Inside an actuator's tube, this part turns a screw's rotation into the stroke of a hollow rod.
- Screw: steel, Tr 12 x 3, greased, 200 rpm, thrust 940 N either way.
- Rod: 20 outside, 17 bore, internal thread M18 x 1, 12 deep.
- Tube: flat walls 23 apart in x, and one at y +12.5 from the screw's axis. The part must not turn in it.
- On the -y side, a limit switch near each end of the stroke has a 2 mm plunger on the centre line, which reaches to 10.9 from the axis. It switches when pressed 0.5 and yields 2 at most. The part has to trip each one as it arrives.
- Sensors on the same side follow a magnet, 5 x 3, which the part carries 4.5 to one side of the plungers' line.

Yearly need: 2,000.

Thread, key, switch cam and magnet holder can all be one turned piece of acetal, which slides well on greased steel and on the tube.

The screw thread runs through head and spigot, 24 mm in all. About seven turns carry the load at 2.6 MPa. At 200 rpm that is some 0.28 MPa m/s, so wear at full thrust needs a test. The spigot, M18 x 1 and 10 long, screws into the rod until the head seats on its end. Its weakest section, at the thread relief, sees 10 MPa.

The head is 27 across and 14 long, with flats at 22.5 and 24.5, so it has 0.25 of play at the tube's walls. Each end is a cone at 30 degrees to the axis, which lifts a plunger gently by up to 1.4: enough to switch, and less than it can yield. The magnet is pressed into a 4.9 hole, 3.2 deep, in the flat toward the switches. It sits 0.2 below that flat and 1 mm beside the plungers' track. The hole runs over the flat's edges onto both cones: there it is only 1.9 deep, and the magnet stands up to 1.1 proud of them.

CAD program (CadQuery, mm):

```python
"""Drive nut. Its top lies on z = 0. The flats key it in the tube. The cones ramp the end switches in: they open at 0.5 and the stroke ends at 0.7 to 0.9, of 1.4 that a cone can lift."""

import math
import cadquery as cq

MAGNET_H = 3
DRAWN_OUT = 65
ROD_THREAD = 18
ROD_SPIGOT = 10
ROD_RELIEF = (16.6, 2)
SCREW_D, LEAD, SCREW_ROOT, NUT_BORE, NUT_ROOT, FLANK, THREAD_PLAY = 12, 3, 8.5, 9, 12.5, 15, 0.1  # Tr 12 x 3
SCREW_END = -141
NUT_TOP, NUT_D, NUT_H, NUT_ENDS, NUT_RAMP, NUT_FLATS = -13, 27, 14, (18, 20.4), 30, (22.5, 24.5)  # NUT_TOP is the part's place along the screw with the rod drawn in, and only sets the thread's phase
NUT_MOUTH = 11  # countersink of its thread
NUT_MAGNET, MAGNET_PRESSED, MAGNET_SUNK = (-4.5, -8), 4.9, 0.2  # x and z of its middle, in the plane of the flat that faces the switches, beside the plungers' track
EDGE = 0.5


THREAD_TIP = LEAD / 2 + THREAD_PLAY - (SCREW_D - LEAD / 2 - SCREW_ROOT) * math.tan(math.radians(FLANK))  # a groove's floor, in screw and nut


def thread_groove(floor, mouth):
    """One right-hand turn of the trapezoidal groove between two radii, starting on +x at z = 0."""
    wide = THREAD_TIP / 2 + abs(mouth - floor) * math.tan(math.radians(FLANK))
    return (
        cq.Workplane("XZ")
        .polyline([(floor, -THREAD_TIP / 2), (mouth, -wide), (mouth, wide), (floor, THREAD_TIP / 2)])
        .close()
        .sweep(cq.Wire.makeHelix(LEAD, LEAD, SCREW_D / 2), isFrenet=True)
    )


NUT_CONES = [(NUT_D - end) / 2 / math.tan(math.radians(NUT_RAMP)) for end in NUT_ENDS]
NUT_PHASE = (SCREW_END + LEAD / 2 - NUT_TOP + DRAWN_OUT) % LEAD
NUT_FOOT = -NUT_H - ROD_SPIGOT
MAGNET_MOUTH = (NUT_MAGNET[0], -NUT_FLATS[1] / 2, NUT_MAGNET[1])


def nut_profile():
    r, crest, neck, relief = NUT_D / 2, ROD_THREAD / 2, ROD_RELIEF[0] / 2, -NUT_H - ROD_RELIEF[1]
    sunk = (NUT_MOUTH - NUT_BORE) / 2
    return [(NUT_BORE / 2, -sunk), (NUT_MOUTH / 2, 0), (NUT_ENDS[0] / 2, 0), (r, -NUT_CONES[0]), (r, NUT_CONES[1] - NUT_H), (NUT_ENDS[1] / 2, -NUT_H), (neck, -NUT_H), (neck, relief), (crest, relief),
            (crest, NUT_FOOT + EDGE), (crest - EDGE, NUT_FOOT), (NUT_MOUTH / 2, NUT_FOOT), (NUT_BORE / 2, NUT_FOOT + sunk)]


groove = thread_groove(NUT_ROOT / 2, NUT_BORE / 2 - 0.3).val()
thread = (
    cq.Workplane("XY")
    .pushPoints([(0, 0, NUT_PHASE - k * LEAD) for k in range(-NUT_FOOT // LEAD + 3)])
    .eachpoint(lambda loc: groove.moved(loc))
)

nut = (
    cq.Workplane("XZ")
    .polyline(nut_profile())
    .close()
    .revolve(360, (0, 0, 0), (0, 1, 0))
    .intersect(cq.Workplane("XY").box(*NUT_FLATS, -4 * NUT_FOOT))
    .cut(thread)
    .copyWorkplane(cq.Workplane("XZ", origin=MAGNET_MOUTH))
    .hole(MAGNET_PRESSED, MAGNET_H + MAGNET_SUNK)
)

result = nut
```
